- Closes one side of a robot's shoulder and supports the free side of the upper arm, which swings through 225 degrees.
- Datum: the swing axis J2 and the arm's middle plane. x points from J2 toward the shoulder's motor, 115 mm away.
- Shoulder: flat joint face 67 mm from the middle plane, for x above about 60 mm.
- Upper arm: ends 59 mm from the middle plane and holds a 50 × 65 × 7 mm bearing flush in that end.
- Wiring about 22 mm across comes out of the shoulder near x = 113, runs along the outside to J2 and turns into the arm on its axis.
- Liner round the wiring at J2: a split plastic bushing, 1 mm thick, for a 42 mm hole 21 mm long with a 3 mm radius at its outer mouth.
- On the outside near J2, a clamp holds the wiring by one M3 screw, and an earth wire ends under an M4 screw.
- A moulded cover closes the outside, 85 mm from the middle plane, with M4 screws at (0, ±50) and (120, ±43.5).
- Bearing load: up to 240 N radially.
- Yearly need: 1,500.

The bearing wants a spigot and the wiring wants a hole in the same place, so the spigot is hollow. It is milled to 49.97 mm for a sliding fit and bored to 42 mm, which leaves a 4 mm wall, ample for 240 N. A 3 mm radius at the outer mouth spares the wires.

The piece is an A356 casting from a two-part metal mould; it has no closed room, so it needs no core. A floor about 6 mm thick, and 12 mm within 58 mm of J2, lies inside a rim that rises to the cover's face. A window of about 60 mm at x = 113 lets the wiring out.

The spigot finds the axis first. Six M4 screws then clamp the plate, and a single 4 mm dowel at x = 153 fixes its angle. That dowel's slot points at J2, so it can't pull the spigot off centre.

CAD program (CadQuery, mm):

```python
"""Shoulder plate."""

import math
import cadquery as cq


def polar(radius, angle, centre=(0, 0)):
    return centre[0] + radius * math.cos(math.radians(angle)), centre[1] + radius * math.sin(math.radians(angle))


def mirrored(half):
    """The half, then its mirror image in the second coordinate."""
    return [*half, *((a, -b) for a, b in half[::-1])]


DRAFT, MOULD_DRAFT = math.tan(math.radians(1.1)), math.tan(math.radians(2))
MOULD_ANGLE = 2
STOCK = 1.5  # on cast faces that are machined
CAST_FILLET = 1.6
LEAD_IN = 0.4  # chamfer of seats, spigots and shaft ends
SLIP = 0.03
END_FLOAT = 0.3  # beside a floating bearing
PITCH = {3: 0.5, 4: 0.7}
CLEAR = {4: 4.5}
BEARING = {"6810": (50, 65, 7)}
DOWEL = (4, 10)
BELT_SPAN = 115.2
LINER_FLARE = 3
HARNESS_D, HARNESS_END = 42, 52  # the spigot's bore, from the middle plane

RIM, RIM_WALL = 85, 4
SHOULDER_HALF, SHOULDER_GAP = 67, 61
LOBE = [(0, 0, 58), (54, -78.5, -36), (96, 9, 60), (BELT_SPAN, 0, 50), (96, -9, 60), (54, 78.5, -36)]
LOBE_SCREWS = mirrored([(0, 50), (120, 43.5)])
JOINT_FACE = [(0, 0, -59.5), (40, -62, 9), (175, -62, 9), (175, 62, 9), (40, 62, 9)]
FLOOR = 73
SCREWS = mirrored([(80, 18), (100, 37), (146, 23)])
DOWEL_SPOT = (153, 0)
WINDOW = (113, 0, 30)
CLAMP_SCREW = (48, 18)
EARTH = (40, -22)


def level(y):
    """A workplane across y that looks along -y, with x and z as its axes."""
    return cq.Workplane("XZ", origin=(0, y, 0))


def outline(nodes, y, grow=0):
    """A sketch of arcs round the nodes, joined by their tangents."""
    normals = [
        math.degrees(math.atan2(q[1] - p[1], q[0] - p[0]) - math.acos((p[2] - q[2]) / math.dist(p[:2], q[:2])))
        for p, q in zip(nodes, [*nodes[1:], nodes[0]])
    ]
    sketch = level(y)
    for i, ((a, b, r), start, end) in enumerate(zip(nodes, [normals[-1], *normals], normals)):
        sweep = (end - start) % 360 if r >= 0 else -((start - end) % 360)
        first, middle, last = [polar(r + grow, start + sweep * t, (a, b)) for t in (0, 0.5, 1)]
        sketch = sketch.lineTo(*first) if i else sketch.moveTo(*first)
        sketch = sketch.threePointArc(middle, last)
    return sketch.close()


def lofted(nodes, *sections):
    """A ruled loft through (level, growth) of one outline."""
    return cq.Workplane(obj=cq.Solid.makeLoft([outline(nodes, y, grow).val() for y, grow in sections], True))


def drill_point(d):
    return d / 2 / math.tan(math.radians(70))


def tapped(y, spots, d, depth):
    """Blind threaded holes, with their drillings, from level y toward +y."""
    pilot, deep = d - PITCH[d], depth + 2.5 * PITCH[d]
    tool = (
        cq.Workplane("XZ")
        .polyline([(0, 0), (d / 2, 0), (d / 2, -depth), (pilot / 2, -depth), (pilot / 2, -deep), (0, -deep - drill_point(pilot))])
        .close()
        .revolve(360, (0, 0, 0), (0, 1, 0))
        .val()
    )
    return level(y).pushPoints(spots).eachpoint(lambda loc: tool.moved(loc), True)


# The cast plate and its hub
parting = -SHOULDER_HALF + STOCK
plate = lofted(LOBE, (-RIM, 0), (parting, (RIM + parting) * DRAFT))
hub = level(-SHOULDER_GAP).circle(57.8).extrude(SHOULDER_HALF - SHOULDER_GAP, taper=-MOULD_ANGLE)
plate = plate.union(hub)

# The cast pocket under the side cover, less the bosses of its screws
mouth = RIM + STOCK + 1
height = mouth - FLOOR
room = lofted(LOBE, (-FLOOR, -RIM_WALL - height * MOULD_DRAFT), (-mouth, -RIM_WALL))
room = room.faces(">Y").edges().fillet(CAST_FILLET)
bosses = level(-FLOOR).pushPoints(LOBE_SCREWS).circle(5 + height * MOULD_DRAFT).extrude(height, taper=MOULD_ANGLE)
plate = plate.cut(room.cut(bosses))

# A cast window that narrows toward the parting
window = level(parting).center(*WINDOW[:2]).circle(WINDOW[2]).extrude(14.5, taper=-MOULD_ANGLE)
plate = plate.cut(window)

# joint face
plate = plate.cut(outline(JOINT_FACE, parting).extrude(STOCK))

# A support bearing's inner ring slides on the spigot, and stays clear of the shoulder
bore, _, width = BEARING["6810"]
spigot = level(-HARNESS_END).circle((bore - SLIP) / 2).extrude(10)
shoulder = level(-HARNESS_END - width - END_FLOAT).circle(54 / 2).extrude(5)
plate = plate.union(spigot.union(shoulder))

# harness bore, with a radius where the harness turns into the cover's room
plate = plate.copyWorkplane(level(-FLOOR)).hole(HARNESS_D)
plate = plate.faces(">Y").edges().chamfer(LEAD_IN)
plate = plate.edges(
    cq.selectors.BoxSelector((-22, -FLOOR - 0.1, -22), (22, -FLOOR + 0.1, 22), boundingbox=True)
).fillet(LINER_FLARE)

# screws and their seats
plate = plate.copyWorkplane(level(-FLOOR)).pushPoints(SCREWS).cboreHole(CLEAR[4], 8, 1)

# dowel slot, which points at the joint's axis
slot_width = DOWEL[0] + 0.04
plate = plate.copyWorkplane(level(-FLOOR)).center(*DOWEL_SPOT).slot2D(slot_width + 2, slot_width).cutBlind(-10)

# harness clamp, earth stud and cover screws
plate = (
    plate.cut(tapped(-FLOOR, [CLAMP_SCREW], 3, 6.5))
    .cut(tapped(-FLOOR, [EARTH], 4, 7.5))
    .cut(tapped(-RIM, LOBE_SCREWS, 4, 9))
)

result = plate
```
